We need the lid and nose of a drone's avionics bay, 1,000 a year. Datum: top of the frame's deck, on its centreline, 116 mm behind its front edge; x across, y aft, z up.

The bay's rim is at z = 58, 80.5 mm wide, from y = -116 to -32.8, under a seal squeezed to 0.8 mm. M3 screws go down into posts at x = ±28, y = -111.8 and -38.4. A sleeve 4 mm across and 2.4 mm long stands on each post.

Ahead of y = -116 your part covers a forward radar: x ±32, z 11 to 53, out to y = -125. The frame's sides run forward to meet your nose's, from y = -116 at z = 58 to y = -118.6 at z = 8. Your part ends above a camera bezel whose upper edge runs at z = -2.2 for x within ±25.5 and climbs to 7.8 at x = ±32. Stay behind y = -142.

An all-round radar and a satellite antenna stand in the bay: x ±12.5, y -112 to -76, up to z = 90.6. Both radars work at 77 GHz. Signals must pass. The bay must stay dry under water jets; the space behind the nose may get wet.

Radar and satellite signals rule out metal, and 1,000 double-curved lids a year pay for a mould. I choose PC-ABS with a 1.6 mm wall, and thin the nose's front and the hump from inside to 1.2 mm, where the radars look through. Their wave is about 2.3 mm long in PC-ABS: 1.6 mm, between half a wave and a whole one, throws back about a fifth of the power, and 1.2 mm, half a wave, less than a hundredth. On the nose's front the thin wall runs on down to the lower edge, as a pocket that ended above it would hold the mould's core. A strip about 7 mm wide along the bulkhead keeps the full wall; it lies ahead of the all-round radar. Ahead, the all-round radar also looks through the tapered bulkhead, which can't be matched all over; the forward radar covers that side.

A hump covers the all-round radar. Its roof is at z = 99 in the middle and curves down to the sides, which leaves at least 6 mm above the antenna for its lead. The nose may get wet and the bay may not, so a bulkhead inside the shell comes down onto the front of the seal. It is 1.9 mm thick at its root and thins toward the rim, so that it leaves the mould.

The screws sit in wells 6.4 mm wide, open from above. Each well has a 1.6 mm floor with a 4.2 mm hole for the sleeve. Floor and squeezed seal together make the sleeve's 2.4 mm, so the screw clamps on metal and the seal always gets the same squeeze. Where the nose meets the frame the edge leans 3 degrees, because the mould's halves shut on each other there.

The part in build123d (millimetres):

```python
"""Top shell."""

import functools
import math
from build123d import *

FRAME_HALF = 41
FRAME_FRONT = -116
TOWER_REAR, TOWER_H = -32, 58
CAST_DRAFT = 0.75
TOWER_R = 4
SHELL_POSTS = [(x, y) for y in (-111.8, -38.4) for x in (-28, 28)]
WALL, DRAFT = 1.6, 1
RADAR_WALL = 1.2                            # half a wave at 77 GHz in PC-ABS, where the radars look through
CORNER, SHUT_OFF = WALL / 2, 3              # radius of inside corners; lean of the edges at which a mould's halves shut on each other
NOSE_ROWS = [(31, -137, 68, 14), (37, -131.5, 62.5, 9), (42, -130.3, 58.6, 6.5)]   # x, front, top, corner radius
NOSE_FOOT = -3
HUMP_BASE = (58, 24, 17.5, -135.1, -52)     # z, half width, half width of the front face, front, rear
HUMP_TOP = (101, 17, 14.8, -122, -66)
HUMP_CROWN, HUMP_EDGE, HUMP_H, HUMP_CORNER, BLEND = 70, 3.5, 99, 4.5, 3
GASKET_T = 0.8
LENS_Z = -5.5
BEZEL_HALF = [(25.5, 3.3), (32, 13.3), (48.5, 13.3), (48.5, -13.3), (31, -13.3), (25, -4.5)]   # from the lens height
SHELL_RIM = TOWER_H + GASKET_T


def tan(degrees):
    return math.tan(math.radians(degrees))


def block(half, y0, y1, z0, z1, r, draft=0.0, x=0):
    """A block with round corners that stands on z0 and narrows by its draft toward z1."""
    with BuildPart() as part:
        for z, less in ((z0, 0), (z1, abs(z1 - z0) * tan(draft))):
            with BuildSketch(Plane.XY.offset(z)):
                with Locations((x, (y0 + y1) / 2)):
                    RectangleRounded(2 * (half - less), y1 - y0 - 2 * less, r - less) if r else Rectangle(2 * (half - less), y1 - y0 - 2 * less)
        loft(ruled=True)
    return part.part


def outline_of(points):
    """A face from its corners; a third number makes the side before a corner an arc of that radius, turning left if it is positive."""
    with BuildSketch() as outline:
        with BuildLine():
            for start, (*end, r) in zip([p[:2] for p in points[-1:] + points], [(*p, 0)[:3] for p in points]):
                if math.dist(start, end) > 1e-6:
                    RadiusArc(start, tuple(end), -r) if r else Line(start, tuple(end))
        make_face()
    return outline.sketch


def turned(profile, axis=Axis.Z):
    """A round solid from (radius, place along the axis) points, or (radius, place, radius of the arc that leads there)."""
    with BuildPart() as part:
        with BuildSketch(Plane.XZ if axis == Axis.Z else Plane.XY):
            add(outline_of([p if axis == Axis.Z else (p[1], p[0], *(-r for r in p[2:])) for p in profile]))
        revolve(axis=axis)
    return part.part


def posts(places, d, z0, z1, draft=0.0):
    """Round posts or holes from z0 to z1, d across at z1 and wider by their draft at z0."""
    post = turned([(0, z0), (d / 2 + abs(z1 - z0) * tan(draft), z0), (d / 2, z1), (0, z1)])
    return [Pos(x, y) * post for x, y in places]


def facing(y):
    """The plane at y as seen from the nose: x to the right, z up, its normal forward."""
    return Plane.XZ.offset(-y)


def both_sides(half):
    return half + [(-x, y) for x, y in reversed(half)]


def nose_seam(gap):
    """The leaning plane at which the top shell's nose meets the frame, so far ahead of it; its normal points aft."""
    return Plane((0, FRAME_FRONT - gap, TOWER_H), x_dir=(1, 0, 0), z_dir=(0, 1, -tan(SHUT_OFF)))


def nose_section(x, front, top, r, rear, foot):
    with BuildSketch(Plane.YZ.offset(x)) as section:
        Polygon((front + foot * tan(DRAFT), foot), (rear - foot * tan(CAST_DRAFT), foot), (rear - top * tan(CAST_DRAFT), top), (front + top * tan(DRAFT), top), align=None)
        fillet(section.vertices().group_by(Axis.Y)[-1].sort_by(Axis.X)[0], r)
    return section.sketch


def hump_section(z, half, face, front, rear, r):
    with BuildSketch(Plane.XY.offset(z)) as section:
        cut = half - face
        Polygon(both_sides([(face, front), (half, front + 1.5 * cut), (half, rear - 1.5 * cut), (face, rear)]), align=None)
        fillet(section.vertices(), r)
    return section.sketch


@functools.cache
def top_hull(inset=0.0):
    """Nose, roof and radar hump as one solid, drawn in by inset."""
    foot = NOSE_FOOT - 4 * inset
    rows = [(x - 0.41 * inset, front + inset, top - inset, r - inset) for x, front, top, r in NOSE_ROWS]
    rows = [(-x, *rest) for x, *rest in reversed(rows)] + rows
    hump_rows = [(z, half - inset, face - 0.55 * inset, front + 1.05 * inset, rear - 1.05 * inset) for z, half, face, front, rear in (HUMP_BASE, HUMP_TOP)]
    with BuildPart() as hump:
        loft([hump_section(*row, HUMP_CORNER - inset) for row in hump_rows], ruled=True)
        with Locations(Location((0, -90, HUMP_H - HUMP_CROWN), (90, 0, 0))):
            Cylinder(HUMP_CROWN - inset, 120, mode=Mode.INTERSECT)
        fillet(hump.faces().filter_by(GeomType.CYLINDER).sort_by(Axis.Z)[-1].edges(), HUMP_EDGE - inset)
    with BuildPart() as hull:
        loft([nose_section(*row, TOWER_REAR - inset, foot) for row in rows], ruled=True)
        creases = [edge for edge in hull.edges() if abs(abs(edge.center().X) - rows[3][0]) < 0.01]
        fillet([edge for edge in creases if edge.center().Z > foot + 1 and edge.center().Y < TOWER_REAR - 10], BLEND - inset)
        add(block(FRAME_HALF - inset - foot * tan(CAST_DRAFT), -160, TOWER_REAR - inset - foot * tan(CAST_DRAFT) - 0.02, foot, 80, TOWER_R + 1.2 - inset, CAST_DRAFT), mode=Mode.INTERSECT)
        add(hump.part)
        fillet(hull.edges(Select.NEW), BLEND + inset)
    return hull.part


def bezel_room(side):
    """What the camera bezel takes from the shell above it (side 1, as here) or from a part below it (side -1)."""
    edge = [(x - 0.2, LENS_Z + z + side * 0.15) for x, z in (BEZEL_HALF[:2] if side > 0 else BEZEL_HALF[:3:-1])]
    with BuildPart() as room:
        with BuildSketch(facing(FRAME_FRONT)):
            Polygon(both_sides(edge + [(60, edge[1][1]), (60, LENS_Z - side * 30)]), align=None)
        extrude(amount=40, dir=(0, -1, 0))
    return room.part


def under_top_shell():
    with BuildPart() as below:
        add(block(60, FRAME_FRONT - 10, 0, -20, SHELL_RIM, 0))
        split(bisect_by=nose_seam(0.15))
        add(bezel_room(1))
    return below.part


WELL_D, WELL_FLOOR, LIMITER_D = 6.4, 1.6, 4     # the shell's screws clamp on brass sleeves, which set the gasket's squeeze
BULKHEAD_YS = (FRAME_FRONT - 0.1, FRAME_FRONT + 1.8)     # at its root; it closes the avionics bay behind the nose


def creases(part, above):
    """The edges above this height at which two faces meet at a marked angle."""
    sides = [(edge, [face.normal_at(edge @ 0.5) for face in part.faces() if edge in face.edges()]) for edge in part.edges() if edge.center().Z > above]
    return [edge for edge, normals in sides if normals[0].get_angle(normals[-1]) > 20]


def shell_room(way):
    """The hollow ahead of the bulkhead (way -1) or behind it (1), with round corners."""
    with BuildPart() as room:
        add(top_hull(WALL))
        split(bisect_by=Plane((0, BULKHEAD_YS[way > 0], HUMP_H), z_dir=(0, way, -tan(0.55))))
        for on_bulkhead, r in ((False, 1.2), (True, CORNER)):
            fillet([edge for edge in creases(room.part, NOSE_FOOT) if (abs(edge.center().Y - FRAME_FRONT) < 2) == on_bulkhead], r)
    return room.part


def radar_windows():
    """Thins the nose's front, down to its lower edge, and the hump from inside; open below, so that the mould's core comes out."""
    with BuildPart() as windows:
        add(block(35, -150, FRAME_FRONT - 2, NOSE_FOOT - 2, HUMP_H, 0, DRAFT))
        add(block(HUMP_BASE[1] + 2, FRAME_FRONT + 3, HUMP_BASE[4] + 2, SHELL_RIM, HUMP_H, 0, DRAFT))
        add(top_hull(RADAR_WALL), mode=Mode.INTERSECT)
    return windows.part


with BuildPart() as wells:
    add(posts(SHELL_POSTS, WELL_D + 2.6, 75, SHELL_RIM, DRAFT))
    add(top_hull(WALL / 2), mode=Mode.INTERSECT)
with BuildPart() as shell:
    add(top_hull())
    add([shell_room(-1), shell_room(1), under_top_shell()], mode=Mode.SUBTRACT)
    add(radar_windows(), mode=Mode.SUBTRACT)
    add(wells.part)
    add(posts(SHELL_POSTS, WELL_D, 75, SHELL_RIM + WELL_FLOOR, DRAFT), mode=Mode.SUBTRACT)
    add(posts(SHELL_POSTS, LIMITER_D + 0.2, SHELL_RIM, SHELL_RIM + WELL_FLOOR), mode=Mode.SUBTRACT)

result = shell.part
```
